Close the battery bay in the back of the controller's case, so that children can't open it without a tool. The back lies against a metal plate, so nothing may stand out.

From the centre of the back: the opening is 80.8 mm square, less its four corners. A block fills each corner beyond 28.8 mm in both directions, with its inner corner rounded to 4.7 mm. Eight ribs end 1.6 mm inside the back surface. Two bosses lie 35.6 mm to the left and right. They end 3.6 mm inside and take 2.2 × 6.5 mm thread-forming screws, with heads 4.2 mm across and 1.8 mm high.

The pack is 62 × 50 mm, lies straight on the cover and is pressed on it lightly by foam. It may swell, and must meet no sharp points. 2,000 a year.

The ribs set the thickness. A 1.6 mm plate rests on them and ends flush with the back. I mould it in ABS as a broad cross that fills the opening between the corner blocks.

The play is 0.25 mm all round, except along one edge, which stands back 0.8 mm. The mould's gate is on that edge, and its remnant may be up to 0.5 mm high. With the normal play it would jam, or need trimming by hand.

A screw's head is thicker than the plate, so each screw has a cup on the inside, 7.6 mm across. It reaches 3.6 mm deep and rests on the boss. The head sits 2 mm down, so it ends 0.2 mm below the surface. The floor under it is 1.6 mm thick, and 4.9 mm of screw enters the boss.

The cups lie outside the pack's 62 mm length, so the pack meets only the flat plate. The inner edges have a 0.4 mm chamfer, which guides the cover into the opening.

CAD program (build123d, mm):

```python
"""Battery cover. It lies flush in the controller's back"""

import math
from build123d import *

SMALL_CLEAR = 2.4
CASE_W = 87
CASE_R = 8
SEAM_Z = 25
CASE_DRAFT = 3
CASE_BLOCK_AT = 28.8
CASE_BLOCK_R = 4.7
BAY_WALL = 1.8
COVER_T, COVER_PLAY = 1.6, 0.25
COVER_GATE_PLAY = 0.8
COVER_SCREW_X, COVER_SCREW_Z, COVER_WELL_D, COVER_CUP_D, COVER_CUP_H = 35.6, 2, 4.8, 7.6, 3.6
UP = (Align.CENTER, Align.CENTER, Align.MIN)
CUT = Mode.SUBTRACT
SIDES = (1, -1)


def square(half):
    return [(i * half, j * half) for i in SIDES for j in SIDES]


def case_outline(width):
    with BuildSketch() as outline:
        RectangleRounded(width, width, CASE_R - (CASE_W - width) / 2)
    return outline.sketch


CASE_BACK_W = CASE_W - 2 * SEAM_Z * math.tan(math.radians(CASE_DRAFT))
BAY_W = CASE_BACK_W - 2 * BAY_WALL
COVER_SCREWS = [(s * COVER_SCREW_X, 0) for s in SIDES]


def corner_blocks(grow=0):
    """The blocks that fill the opening's corners, larger by grow on every side"""
    with BuildSketch() as blocks:
        with Locations(*square(CASE_BLOCK_AT + CASE_W / 4)):
            RectangleRounded(CASE_W / 2 + 2 * grow, CASE_W / 2 + 2 * grow, CASE_BLOCK_R + grow)
    return blocks.sketch


with BuildPart() as cover:
    with BuildSketch():
        add(case_outline(BAY_W - 2 * COVER_PLAY))
        add(corner_blocks(COVER_PLAY), mode=CUT)
        with Locations((0, BAY_W / 2 - COVER_GATE_PLAY)):
            Rectangle(BAY_W, COVER_GATE_PLAY, align=(Align.CENTER, Align.MIN), mode=CUT)
    extrude(amount=COVER_T)
    chamfer(cover.edges().group_by(Axis.Z)[-1], 0.4)
    with Locations(*COVER_SCREWS):
        Cone(COVER_CUP_D / 2, COVER_CUP_D / 2 - 0.05, COVER_CUP_H, align=UP)
        Cylinder(COVER_WELL_D / 2, COVER_SCREW_Z, align=UP, mode=CUT)
        Cylinder(SMALL_CLEAR / 2, COVER_CUP_H, align=UP, mode=CUT)

result = cover.part
```
